- Carries the middle post of a toy car's windscreen, which snaps on at the roof's front edge and hangs at a rake of 36°.
- Base: one stud, 4.8 mm in diameter and 1.7 mm high, which points forward and whose axis is the datum. Pieces on both sides begin 4.3 mm from it. Each sits on one stud, 8 mm from the datum, and the next pieces begin at 12.3 mm.
- The post ends in a snap clip for a 3.2 mm bar lying crosswise. The clip is 6.0 mm in outside diameter and 4.8 mm wide.
- The post must be free to take its rake, but not wander sideways.
- Its free end lies 27.5 mm from the clip's centre; a finger may push there sideways with 5 N.
- The child fits and removes both joints by hand.
- Made 60,000 times a year.

The clip needs a crosswise bar with room all round. I put a 3.2 mm bar between two cheeks on a tile 23.8 mm long, 7.8 mm wide and 3.2 mm high, whose length runs along the bar. The bar's axis is 7.4 mm above the underside. The clip's 3 mm radius then clears the tile by 1.2 mm; below 6.2 mm it would touch. The cheeks stand 5.0 mm apart, which leaves the clip 0.1 mm on each side.

The sideways push is the hard case: 5 × 27.5 = 138 N mm, taken as a couple by cheeks 6.1 mm apart, or 23 N each. At 4.2 mm above the tile, that bends a cheek of 1.1 by 4.8 mm in its own plane to about 23 MPa. The push itself adds about 5 MPa, since the bar ties the cheeks together. ABS holds that.

A single stud doesn't hold the post straight, though. About the stud's axis the push has a lever of 27.5 × cos 36° = 22 mm, which makes 111 N mm, or 46 N of friction at the stud's radius of 2.4 mm; a tile gripped that hard wouldn't come off in a child's fingers. A square tile on one stud turns 6° before its corners meet the pieces beside it, and the post's end wanders 2.4 mm each way. So the tile takes three studs along the bar, and the outer two, 16 mm apart, take the turn with 7 N each. It fills the place of the single piece on each side, which I ask the designer of the roof's edge to leave out; the next pieces begin 0.4 mm from its ends.

The push also tips the tile off its base, since it acts 7.4 + 27.5 × sin 36° = 23.6 mm in front of the underside. Those 118 N mm would ask 30 N of grip from one stud, 3.9 mm from a square tile's edge. The three studs, 3.9, 11.9 and 19.9 mm from the tile's end, need 3.3 N each. That makes 10 N for a straight pull, which a child manages; whether the studs grip that well must be measured on moulded tiles.

Underneath, the side walls of a long hollow grip the three studs by 0.08 mm, and two 3.2 mm pins stand between the studs. The space under the bar can't be drawn straight, so two slides meet there in the mould.

The part in build123d (millimetres):

```python
"""Handle tile."""

import math
from build123d import *

PITCH = 8.0
PLAY = 0.2  # between neighbouring blocks
GRIP = 0.08  # interference of studs between a block's walls, of friction pins' ribs and of clips, which all give
SNUG = 0.06  # interference in closed bores: cross holes, bar bores, round sockets
DRAFT = 0.6
BEAM_THICK = PITCH - PLAY
BAR = 3.2
STUD = 4.8
STUD_HEIGHT = 1.7
STUD_LEAD = 0.3
PLATE = 3.2
SKIN = 1.1  # top of a plate or tile
SIDE_WALL = (BEAM_THICK - STUD + GRIP) / 2
UNDER_TUBE = PITCH * math.sqrt(2) - STUD + GRIP
UNDER_PIN = BAR
TILE_EDGE = 0.2
HANDLE_HEIGHT = 7.4
HANDLE_STUDS = 3  # along the bar, so that a push on the post can't turn the tile


def turned(*profile):
    """A solid of revolution about z, from (radius, z) corners."""
    with BuildPart() as part:
        with BuildSketch(Plane.XZ):
            Polygon(*profile, align=None)
        revolve(axis=Axis.Z)
    return part.part


def grid(count):
    """Stud positions of a row, about its middle."""
    return [(k - (count - 1) / 2) * PITCH for k in range(count)]


def underside_posts(long, wide):
    """Where the tubes of a wide block, or the pins of a narrow one, stand."""
    return [(x, y) for x in grid(long - 1) for y in (grid(wide - 1) or [0])]


def underside(long, wide, depth=PLATE - SKIN, short=0.0):
    """The hollow under a block, which grips studs between its walls and posts."""
    with BuildPart() as hollow:
        with BuildSketch():
            Rectangle(long * PITCH - PLAY - 2 * (SIDE_WALL + short), wide * PITCH - PLAY - 2 * SIDE_WALL)
            if long > 1:
                with Locations(*underside_posts(long, wide)):
                    Circle((UNDER_TUBE if wide > 1 else UNDER_PIN) / 2, mode=Mode.SUBTRACT)
                    if wide > 1:
                        Circle((STUD - SNUG) / 2)
        extrude(amount=depth)
    return hollow.part


def studs(places, height=PLATE):
    stud = turned((0, 0), (STUD / 2, 0), (STUD / 2, STUD_HEIGHT - STUD_LEAD), (STUD / 2 - STUD_LEAD, STUD_HEIGHT), (0, STUD_HEIGHT))
    return [Pos(x, y, height) * stud for x, y in places]


def block(long, wide, studded):
    with BuildPart() as part:
        with BuildSketch():
            Rectangle(long * PITCH - PLAY, wide * PITCH - PLAY)
        extrude(amount=PLATE, taper=DRAFT)
        chamfer(part.edges().group_by(Axis.Z)[-1], TILE_EDGE)
        add(underside(long, wide), mode=Mode.SUBTRACT)
        if studded:
            add(studs((x, y) for x in grid(long) for y in grid(wide)))
    return part.part


with BuildPart() as tile:
    add(Rot(0, 0, 90) * block(HANDLE_STUDS, 1, False))
    for way in (1, -1):
        with BuildSketch(Plane.XZ.offset(way * (STUD + PLAY) / 2)):
            SlotCenterPoint((0, (HANDLE_HEIGHT + PLATE) / 2), (0, HANDLE_HEIGHT), STUD)
            with Locations((0, PLATE - PLAY)):
                Rectangle(PITCH, PITCH, align=(Align.CENTER, Align.MAX), mode=Mode.SUBTRACT)
        extrude(amount=way * SKIN)
    with Locations((0, 0, HANDLE_HEIGHT)):
        Cylinder(BAR / 2, STUD + 2 * PLAY, rotation=(90, 0, 0))

result = tile.part
```
